We need a rib that stiffens the joint between a robot pedestal's upright wall and its floor plate. The wall is 6 mm steel sheet and stands 145 mm above the floor plate. A 25 mm top plate lies on it, flush with its outside and bevelled 1.5 mm at the upper edge. In front of the wall 45 mm of floor plate remain, the last 1.5 mm of them bevelled. Two ribs stand on each of two opposite walls, 183 mm either side of the middle; those walls are 630 mm apart. In a hard stop the arm tilts the pedestal with up to 4 kN m, which puts about 3.2 kN on each rib. The pedestal stands indoors and is painted. Make 1,600 a year.

The load is small for a steel plate: 3.2 kN on a foot of 38 x 10 mm is 8 MPa. So the rib can be a plain laser-cut triangle of 10 mm S235, which welds readily to the wall and the floor plate and needs no bending or machining.

The foot is 38 mm long. On the 45 mm ledge that leaves 5.5 mm of flat plate before the bevel, for the weld round the toe. The rib is 167 mm tall, so it runs up past the wall and over the edge of the top plate, and ends 1.5 mm below the start of that plate's bevel.

The sloping edge saves metal where the rib has little to carry. It ends in blunt faces, 6 mm high at the toe and 5 mm wide at the top, because a sharp point would burn away under the arc.

The model, in build123d:

```python
"""Gusset."""

from build123d import *

PEDESTAL_H = 220


def outline(points, plane=Plane.XY):
    """A polygon whose corners (u, v) or (u, v, radius) are sharp or rounded."""
    with BuildSketch(plane) as sketch:
        with BuildLine():
            Polyline(*[p[:2] for p in points], close=True)
        make_face()
        for u, v, r in (p for p in points if len(p) > 2):
            fillet(sketch.vertices().sort_by_distance((u, v, 0))[0], r)
    return sketch.sketch.face()


FLOOR_T = 50
GUSSET_T = 10
GUSSET_H = PEDESTAL_H - FLOOR_T - 3
foot = 38

with BuildPart() as plate:
    extrude(outline([(0, 0), (foot, 0), (foot, 6), (5, GUSSET_H), (0, GUSSET_H)]), GUSSET_T)

result = plate.part
```
